This shaft takes tilt torque from a rotary stage's dial, through the stage and its support, to a cradle. Depths run inward from the dial's outer face.

- Dial: 30 mm bore, 11 mm long, and four M4 threads on a 50 mm circle. The dial's own screw heads lie below its face.
- Stage spindle: 30 mm bore to 42 mm depth, then a clamp ring with a 30.4 mm bore to 45 mm. The shaft must not touch either.
- Beyond them, bores of 32 and 42 mm.
- Cradle flange: 20 mm bore from 64 to 97 mm depth, with a keyway for a 6 × 6 × 25 mm key. It must be drawn up tight without endplay.
- Load: 22 N m at stall and 50 N of weight.
- 40 a year.

The shaft should be centred once only. A pilot 10 mm long fits the dial's bore; beyond it the body drops to 29 mm, which clears the spindle by 0.5 mm and the clamp ring by 0.7 mm all round.

It is turned from C45. A 62 × 8 mm flange bolts to the dial with four sunk M4 screws, each seeing 22 / (4 × 0.025) = 220 N at stall.

At 64 mm depth the body steps down to 20 mm. The step is the stop for the cradle flange. The end is 32.5 mm long, 0.5 mm short of the flange's far face, so a washer and an M6 end screw clamp the flange and not the shaft.

Torsion in the 20 mm end is about 14 MPa before the keyseat's notch. The key stands 2.5 mm out of the shaft, so its sides carry 2200 N over 19 × 2.5 mm, about 46 MPa. A 20 mm hole, 55 mm deep from the dial end, saves about 0.14 kg.

The model, in build123d:

```python
"""Pitch shaft. Z = 0 is the dial's outer face and +Z points away from the stage, so depths are negative Z."""

import math
from collections import namedtuple
from build123d import *

EDGE = 0.8  # chamfer on outer edges
LEAD_IN = 0.5  # chamfer on seats and spigots
PILOT_PLAY = 0.02  # off the diameter of every spigot
PRESS = 0.006  # k5: on the diameter of a journal that a ball bearing is pressed on
NIP = 0.2  # a clamp ring meets its bearing this much before its seat; 0.04 is left with the narrowest bearing in the deepest seat
Thread = namedtuple("Thread", "pitch core clear counterbore head key")  # ISO 261, ISO 273, DIN 974, ISO 4762
METRIC = {2: Thread(0.4, 1.6, 2.4, 4.3, 3.8, 1.5), 2.5: Thread(0.45, 2.05, 2.9, 5, 4.5, 2), 3: Thread(0.5, 2.5, 3.4, 6.5, 5.5, 2.5),
          4: Thread(0.7, 3.3, 4.5, 8, 7, 3), 5: Thread(0.8, 4.2, 5.5, 10, 8.5, 4), 6: Thread(1, 5, 6.6, 11, 10, 5)}
SUNK_HEAD = 2.24  # ISO 10642: head diameter over thread diameter
DOWEL_D = 4
DOWEL_HOLE = 6.2
TEETH = 180
RIM = 0.2
TABLE_GAP = 0.5
FLAG_T, FLAG_PLAY, FLAG_SCREWS = 4, 0.4, (0, 110, 230)  # the uneven screws let the ring go on one way only
BOARD_T = 1.6
BOARD_SCREWS = 25
ROOM, ROOM_FLOOR, WIRE_HOLE = (19, 12), 6, 11  # the room for the board's parts in the motor bracket
BLOCK_SCREW_X = 15.5
BLOCK_SCREWS = 7
DSUB_X = -4.5
KNOB_DISC = 7


class Large:
    """The 200 mm stage. Z is the table's axis, from the housing's underside; the worm lies along Y, with the motor at -Y."""
    name = "Azimuth"
    half, height, corner = 100, 55, 32
    side, front_corner, rear_corner = 85, 25, 13  # the face that takes the worm carrier, and its two cut corners
    bolts, bolt_sink = 150, 38
    dowels = 160
    table_d, face_d, top, bore, ticks = 200, 190, 75, 90, 360
    grid = 25  # of the table's M6 holes
    hub_d, spigot_d, relief_d, relief_hub, relief_h = 122, 96, 186, 126, 7
    table_screw, table_screw_l, table_pcd, table_start, table_sink = 6, 20, 106, 0, 24
    cavity_d, under_d, window = 186, 127, 82
    bearing, bearing_z = (110, 135, 12), 5.5  # crossed roller bearing RB11012
    outer_ring, outer_pcd, outer_screw, outer_screw_l = (127, 162, 4), 146, 4, 12
    inner_ring, inner_pcd, inner_screw, inner_screw_l, inner_sunk = (90, 117, 4), 101, 3, 10, True
    screws = 8  # in each ring
    shoulder_d, flange_d, flange_t = 118, 140, 6
    wheel_pcd, wheel_screw, wheel_screw_l, wheel_sink = 131, 4, 12, 0
    module, face, web_d, web_h, flag_r = 1, 10, 156, 3, 84
    flag_d, board_pad, wall_cut = 176, 4.5, 12  # the field at the Hall latch is 25 mT, and turns over at 14 mT a degree
    worm_d, worm_l, worm_z, collar_d = 15, 30, 27.5, 11
    worm_bearing, far_fit = (8, 19, 6), PRESS  # 719/8 AC, face to face: each bears 1500 N of thrust, and a stall gives 720
    far, near, worm_end = 28, -40, -91  # the worm's two shoulders and its driven end, which stops short of the coupling's flexing element
    mouth, nut_d, nut_thread, nut_pins, nut_pin_d, neck_d, neck_l = -60, 20, 10, 15.5, 2, 12, 17
    carrier_x, carrier_end, carrier_corner, carrier_gap = 110, 76, 14, 0.5
    wheel_slots, wheel_slot_w, wheel_slot_z = ((72, 87.2), (56, 93)), 26, 33  # length and floor of each step
    pull_y, push_y, adjust_z, guide_y, guide_z = 54, 45, (7, 48), 25, 9
    coupling_d, coupling_l, coupling_y = 30, 30, -78.5
    motor_y, motor_w, motor_l, motor_holes, pilot_d, shaft_d, shaft_l = -123, 57, 98, 47.14, 38.1, 6.35, 24  # NEMA 23
    motor_flange = 5
    bracket_x, bracket_z, plate_t, plate_size, plate_r = (-30, 54), (0, 55), 12, (57, 55), 2
    bracket_screw, bracket_screw_l, bracket_sink, bracket_screws = 6, 20, 11, [(-19, 8), (43, 8), (-19, 47), (43, 47)]
    block_x, block_z, sight_y, sight_d, pipe_l = 9, 31, -112, 4, 20
    bracket_dowels = [(32, 8), (-8, 8)]
    knob_d, knob_hub, knob_l, knob_bore, knob_gap = 32, 18, 19, 13, 4
    rated, peak = 30, 65  # N m at the table


class Small:
    """The 100 mm stage of pitch and roll, in the same frame."""
    name = "Stage"
    half, height, corner = 49, 35, 7
    side, notch_x, notch_r = 60, 36, 5.5  # the worm's side, and the notch that holds the coupling
    bolts, bolt_sink = 84, 25
    dowels = 84
    side_holes, side_holes_z = 64, (10, 24.5)
    table_d, face_d, top, bore, ticks = 100, 92, 48, 30, 180
    grid, small_holes = 12.5, 35  # of the table's M4 holes, and the square of its M3 holes
    hub_d, spigot_d = 72, 38
    table_screw, table_screw_l, table_pcd, table_start, table_sink = 4, 14, 63, 45, 4.4  # DIN 974: the heads lie under the mounting face
    cavity_d, under_d = 93, 58
    bearing, bearing_z = (40, 65, 10), 6  # crossed roller bearing RB4010
    outer_ring, outer_pcd, outer_screw, outer_screw_l = (58, 85, 3), 73, 3, 8
    inner_ring, inner_pcd, inner_screw, inner_screw_l, inner_sunk = (30.4, 47, 3), 35.2, 2.5, 8, False
    screws = 6  # in each ring
    shoulder_d, flange_d, flange_t = 48, 72, 5.5
    wheel_pcd, wheel_screw, wheel_screw_l, wheel_sink = 60, 3, 8, 3.2
    module, face, web_d, web_h, flag_r = 0.5, 7, 72, 1, 40
    flag_d, board_pad, wall_cut = 87, 0, 7  # the field at the Hall latch is 65 mT, and turns over at 37 mT a degree
    worm_d, worm_l, worm_z, collar_d = 10, 16, 25, 7.4
    worm_bearing, far_fit = (5, 13, 4), -0.004  # 719/5 AC, face to face: each bears 900 N of thrust, and a stall gives 490
    far, near, worm_end = 21, -21, -47
    mouth, nut_d, nut_thread, nut_pins, nut_pin_d, neck_d, neck_l = -33, 14, 5, 9.2, 1.5, 0, 0
    sleeve_d, sleeve_end, eccentric, spanner_slot = 17, 34, 0.3, (3, 1.5)  # with the drive off, 8 degrees of turn close the mesh, and at 25 the thread bottoms
    lock_y, lock_groove = 30, (15, 4.15)  # the lock screw bears in a groove of the sleeve's solid end; its key passes beside the crossbar
    coupling_d, coupling_l, coupling_y = 25, 24, -36
    motor_y, motor_w, motor_l, motor_holes, pilot_d, shaft_d, shaft_l = -67, 42.3, 56, 31, 22, 5, 18  # NEMA 17
    motor_cap = 8.5
    bracket_x, bracket_z, plate_t, plate_size, plate_r = (-28, 28), (6, 34), 4.5, (42, 42), 4
    bracket_screw, bracket_screw_l, bracket_sink, bracket_screws = 4, 16, 10, [(-21, 12), (21, 12)]
    block_x, block_z, sight_y, sight_d, pipe_l = 0, 25, -53.5, 2.5, 5.5
    bracket_dowels = [(13, 11), (-13, 11)]
    knob_d, knob_hub, knob_l, knob_bore, knob_gap = 24, 13, 14, 14, 1
    rated, peak = 8, 22  # N m at the table


for s in (Large, Small):
    s.wheel_d = TEETH * s.module
    s.centres = (s.wheel_d + s.worm_d) / 2
    s.rim_d = s.wheel_d + 2 * (1 + RIM) * s.module
    s.throat_r = s.worm_d / 2 - s.module
    s.lead = math.pi * s.module
    s.lead_angle = math.degrees(math.atan(s.module / s.worm_d))  # under 5 degrees: the worm holds without power
    s.bearing_top = s.bearing_z + s.bearing[2]
    s.floor = s.bearing_top - NIP
    s.wheel_top = s.worm_z + s.face / 2
    s.flange_top = s.wheel_top + s.flange_t
    s.rim_z = s.height + TABLE_GAP
    s.nut_y = s.near - s.worm_bearing[2]
    s.nut_l = s.nut_y - s.mouth
    s.seat_depth = s.far + s.worm_bearing[2] - s.mouth
    s.ring_relief = s.worm_bearing[1] - 2  # shoulders bear on the outer rings only
    s.bracket_t = -s.motor_y - s.half
    s.nut_nose = s.worm_bearing[1] - 0.4
    s.board_y = s.board_pad - s.half
    s.flag = (s.flange_d + FLAG_PLAY, s.flag_d, FLAG_T)
    s.flag_angle = math.degrees(math.atan2(s.board_y + BOARD_T, s.block_x))  # the strips' seam faces the Hall latch at home
    s.journal, s.far_journal = s.worm_bearing[0] + PRESS, s.worm_bearing[0] + s.far_fit
    s.dowel_points = [(x, -s.half, z) for x, z in s.bracket_dowels]
    s.bracket_slot = (s.dowel_points[1], "+X", "+Y")
    s.dowel_slot = ((0, -s.dowels / 2, 0), "+Y", "+Z")
    s.flat = s.shaft_d / 2 - 0.5
SPAN = 260
YOKE_DOWELS = 130
UPRIGHT_T = 20
ADAPTER_T = 12
CRADLE_W = 250
BOSS_H = 21
SHAFT_FLANGE_D, SHAFT_FLANGE_T = 62, 8
SHAFT_PILOT, SHAFT_BODY_D = 10, 29  # it is centred in the dial alone, and passes clear through spindle and clamp ring
SHAFT_BODY = Small.top + ADAPTER_T + UPRIGHT_T + (SPAN - CRADLE_W) / 2 - BOSS_H
SHAFT_END_D, SHAFT_END_L, SHAFT_HOLLOW = 20, 32.5, (20, 55)
KEY_W = 6
KEY_L = 25
KEY_SEAT = 3.5
WAYS = {"+X": (1, 0, 0), "-X": (-1, 0, 0), "+Y": (0, 1, 0), "-Y": (0, -1, 0), "+Z": (0, 0, 1), "-Z": (0, 0, -1)}
Holes = namedtuple("Holes", "way points d depth through tap thread head sink cone reamed", defaults=(False, 0, 0, 0, 0, False, False))


def tapped(way, points, m, thread, through=False):
    """Blind holes are drilled three pitches deeper than their thread."""
    return Holes(way, points, METRIC[m].core, thread + (0 if through else 3 * METRIC[m].pitch), through, m, thread)


def cleared(way, points, m, depth, sink=0):
    return Holes(way, points, METRIC[m].clear, depth, True, head=METRIC[m].counterbore if sink else 0, sink=sink)


def countersunk(way, points, m, depth):
    return Holes(way, points, METRIC[m].clear, depth, True, head=SUNK_HEAD * m, cone=True)


def dowelled(way, points):
    return Holes(way, points, DOWEL_D, DOWEL_HOLE, reamed=True)


def polar(r, angle):
    return r * math.cos(math.radians(angle)), r * math.sin(math.radians(angle))


def circle_of(count, pcd, z, start=0):
    return [(*polar(pcd / 2, start + 360 * k / count), z) for k in range(count)]


def corners(length, width, z):
    return [(i * length / 2, j * width / 2, z) for i, j in ((1, 1), (-1, 1), (-1, -1), (1, -1))]


def all_round(points, z):
    """The points, repeated every quarter turn."""
    return [(x * c - y * n, x * n + y * c, z) for c, n in ((1, 0), (0, 1), (-1, 0), (0, -1)) for x, y in points]


def adjusters(x, y):
    return [(x, j * y, z) for z in Large.adjust_z for j in (-1, 1)]


for s in (Large, Small):
    s.housing_holes = {
        "clamp ring": tapped("+Z", circle_of(s.screws, s.outer_pcd, s.floor), s.outer_screw, s.outer_screw_l - s.outer_ring[2] + 2),
        "motor bracket": tapped("-Y", [(x, -s.half, z) for x, z in s.bracket_screws], s.bracket_screw, s.bracket_screw + 6),
        "bracket dowels": dowelled("-Y", s.dowel_points[:1])}
    s.spindle_holes = {
        "wheel": cleared("+Z", circle_of(s.screws, s.wheel_pcd, s.flange_top), s.wheel_screw, s.flange_t, s.wheel_sink),
        "table": tapped("+Z", circle_of(4, s.table_pcd, s.flange_top, s.table_start), s.table_screw, *((10, False) if s is Large else (s.flange_t, True))),
        "clamp ring": tapped("-Z", circle_of(s.screws, s.inner_pcd, s.bearing_z + NIP), s.inner_screw, 7)}
    s.wheel_holes = {
        "spindle": tapped("+Z", circle_of(s.screws, s.wheel_pcd, s.face / 2), s.wheel_screw, s.face - s.web_h, True),
        "flag": tapped("+Z", [(*polar(s.flag_r, s.flag_angle + turn), s.face / 2) for turn in FLAG_SCREWS], 2, s.face, True)}
    s.outer_ring_holes = {"housing": countersunk("+Z", circle_of(s.screws, s.outer_pcd, s.outer_ring[2]), s.outer_screw, s.outer_ring[2])}
    s.inner_ring_holes = {"spindle": (countersunk if s.inner_sunk else cleared)("+Z", circle_of(s.screws, s.inner_pcd, s.inner_ring[2]), s.inner_screw, s.inner_ring[2])}
    s.table_holes = {"spindle": cleared("+Z", circle_of(4, s.table_pcd, s.top, s.table_start), s.table_screw, s.top - s.flange_top, s.table_sink)}
    s.flag_holes = {"wheel": cleared("+Z", [(*polar(s.flag_r, turn), FLAG_T) for turn in FLAG_SCREWS], 2, FLAG_T)}
    s.nut_holes = {"pin spanner": Holes("-Z", circle_of(2, s.nut_pins, 0), s.nut_pin_d, 2.5)}
    s.motor_points = [(s.centres + x, s.motor_y + s.plate_t, s.worm_z + z) for x, z, _ in corners(s.motor_holes, s.motor_holes, 0)]
    s.bracket_holes = {
        "housing": cleared("-Y", [(x, s.motor_y, z) for x, z in s.bracket_screws], s.bracket_screw, s.bracket_t, s.bracket_sink),
        "motor": tapped("+Y", s.motor_points, 4, s.plate_t, True) if s is Large else countersunk("+Y", s.motor_points, 3, s.plate_t),
        "connector block": tapped("-Y", [(s.block_x + BLOCK_SCREW_X, s.motor_y, s.block_z + j * BLOCK_SCREWS / 2) for j in (-1, 1)], 2.5, 6),
        "sensor board": tapped("+Y", [(s.block_x + i * BOARD_SCREWS / 2, s.board_y, s.block_z) for i in (-1, 1)], 2.5, 5.5),
        "housing dowels": dowelled("+Y", s.dowel_points),
        "sensor leads": Holes("-Y", [(s.block_x + DSUB_X / 2, s.motor_y, s.block_z)], WIRE_HOLE, ROOM_FLOOR, True),
        "home lamp": Holes("+Z", [(s.block_x, s.sight_y, s.bracket_z[1])], s.sight_d, s.bracket_z[1] - s.block_z - ROOM[1] / 2, True)}
    s.knob_holes = {"set screw": tapped("+X", [(s.knob_hub / 2, 0, (KNOB_DISC - s.knob_l) / 2)], 3, s.knob_hub / 2 - s.flat, True)}
YOKE_RING = [(2 * Large.grid, -Large.grid), (2 * Large.grid, Large.grid)]
Large.housing_holes |= {
    "base plate": cleared("+Z", corners(Large.bolts, Large.bolts, Large.height), 6, Large.height, Large.bolt_sink),
    "carrier": tapped("+X", adjusters(Large.side, Large.pull_y), 4, 12),
    "carrier guides": dowelled("+X", [(Large.side, j * Large.guide_y, Large.guide_z) for j in (-1, 1)]),
    "base dowels": dowelled("-Z", circle_of(1, Large.dowels, 0, 90))}
Large.table_holes |= {
    "yoke plate": tapped("+Z", all_round(YOKE_RING, Large.top), 6, 13.5),
    "mounting grid": tapped("+Z", all_round([(i * Large.grid, j * Large.grid) for i, j in ((3, -1), (3, 0), (3, 1), (2, 1.5), (1.5, 1.5), (2, 2), (1.5, 2))], Large.top), 6, 6),
    "yoke dowels": dowelled("+Z", circle_of(2, YOKE_DOWELS, Large.top))}
Small.housing_holes |= {
    "adapter plate": cleared("+Z", corners(Small.bolts, Small.bolts, Small.height)[:3], 5, Small.height, Small.bolt_sink),
    "side mounting": tapped("+Y", [(i * Small.side_holes / 2, Small.half, z) for z in Small.side_holes_z for i in (-1, 1)], 4, 7),
    "sleeve lock": tapped("-Z", [(Small.centres, Small.lock_y, 0)], 4, Small.worm_z - Small.sleeve_d / 2, True)._replace(head=5, sink=6),
    "adapter dowels": dowelled("-Z", circle_of(1, Small.dowels, 0, 90))}
Small.table_holes |= {
    "payload M4": tapped("+Z", all_round([(2 * Small.grid, j * Small.grid) for j in (-1, 0, 1)], Small.top), 4, 9.5),
    "payload M3": tapped("+Z", corners(Small.small_holes, Small.small_holes, Small.top), 3, 6)}
SHAFT_HOLES = {"dial": cleared("+Z", circle_of(4, 4 * Small.grid, SHAFT_FLANGE_T), 4, SHAFT_FLANGE_T, 4.2)}
SHAFT_CENTRE_HOLES = {"hollow": Holes("+Z", [(0, 0, SHAFT_FLANGE_T)], *SHAFT_HOLLOW), "end screw": tapped("-Z", [(0, 0, -SHAFT_BODY - SHAFT_END_L)], 6, 13)}
SHAFT_OUTLINE = [(0, -SHAFT_BODY - SHAFT_END_L), (SHAFT_END_D - PILOT_PLAY, -SHAFT_BODY - SHAFT_END_L, LEAD_IN), (SHAFT_END_D - PILOT_PLAY, -SHAFT_BODY),
                 (SHAFT_BODY_D, -SHAFT_BODY, LEAD_IN), (SHAFT_BODY_D, -SHAFT_PILOT - 2 * LEAD_IN), (Small.bore - PILOT_PLAY, -SHAFT_PILOT),
                 (Small.bore - PILOT_PLAY, 0), (SHAFT_FLANGE_D, 0, 0.3), (SHAFT_FLANGE_D, SHAFT_FLANGE_T, EDGE), (0, SHAFT_FLANGE_T)]
KEY_Z = -SHAFT_BODY - SHAFT_END_L / 2


def half_section(outline):
    """The (radius, z) corners of a turned outline, with its chamfers cut."""
    points, section = [Vector(p[0] / 2, p[1]) for p in outline], []
    for k, here in enumerate(points):
        beside = (points[k - 1], points[(k + 1) % len(points)])
        section += [here + (other - here).normalized() * outline[k][2] for other in beside] if len(outline[k]) == 3 else [here]
    return [(p.X, p.Y) for p in section]


def turned(outline):
    with BuildSketch(Plane.XZ) as section:
        Polygon(*half_section(outline), align=None)
    return section.sketch


def drill(patterns):
    """Cuts hole patterns into the part being built."""
    for h in patterns.values():
        with Locations(*[Plane(p, z_dir=WAYS[h.way]) for p in h.points]):
            if h.cone:
                CounterSinkHole(h.d / 2, h.head / 2, h.depth, 90)
            elif h.head:
                CounterBoreHole(h.d / 2, h.head / 2, h.sink, h.depth)
            else:
                Hole(h.d / 2, h.depth)
            if h.tap:
                Hole(h.tap / 2, h.thread)
            if h.reamed:
                Hole(h.d / 2 - 0.1, h.depth + 1)


with BuildPart() as shaft:
    revolve(turned(SHAFT_OUTLINE), Axis.Z)
    with BuildSketch(Plane.YZ.offset(SHAFT_END_D / 2 - KEY_SEAT)):
        with Locations((0, KEY_Z)):
            SlotOverall(KEY_L, KEY_W, rotation=90)
    extrude(amount=KEY_W, mode=Mode.SUBTRACT)
    drill(SHAFT_HOLES | SHAFT_CENTRE_HOLES)

result = shaft.part
```
